Eight of these seats carry the steel bed of a cable stripping machine on a welded cabinet, which is not straight enough to align the mechanism by itself. Measured from the seat's vertical axis, the cabinet's top sheet, 3.04 mm thick, has a 28.5 mm hole; a frame tube, level with the sheet's underside, has its side face 18 mm outboard; at the front two seats a cross tube starts 19.05 mm behind; and at one seat a chute wall passes 19.2 mm inboard. The bed must lie 2 mm clear of the sheet, all eight seats in one plane, and an M8 screw reaches 15.5 mm down from its underside; bed and mechanism weigh up to 120 kg, and 1200 seats are needed a year.

Welding pulls the cabinet out of shape, so the accurate faces have to be made afterwards. Each pad therefore has a boss that is left high, welded in, and then faced together with the other seven in one set-up on the portal mill.

The finished boss is 28 mm across and 5.04 mm high: 3.04 mm to pass the sheet and 2 mm to hold the bed clear. The body below is 36 x 38.1 x 12 mm, sawn from flat bar. It butts against the frame tube, so most of the load goes there by the weld and little into the sheet, and it clears the chute by 1.2 mm.

Load hardly matters. If only four pads carried 120 kg, each would take 294 N on 565 mm², or 0.5 MPa. The depth serves the thread: M8 through all 17 mm takes the screw's full 15.5 mm.

Threads are tapped in the same set-up as the facing. Faces and threads are masked when the cabinet is powder coated.

The model, in build123d:

```python
"""Bed pad."""

from build123d import *

DECK_T = 3.04
BED_SEAT_D, BED_SEAT_H = 28, 2  # the bed lies only on the pads' bosses, which rise through the deck and are milled to one plane after welding
BED_PAD, BED_PAD_W, BED_PAD_T = 36, 38.1, 12
ON, UNDER = (Align.CENTER, Align.CENTER, Align.MIN), (Align.CENTER, Align.CENTER, Align.MAX)

with BuildPart() as pad:
    Box(BED_PAD, BED_PAD_W, BED_PAD_T, align=UNDER)
    Cylinder(BED_SEAT_D / 2, DECK_T + BED_SEAT_H, align=ON)
    Hole(4)

result = pad.part
```
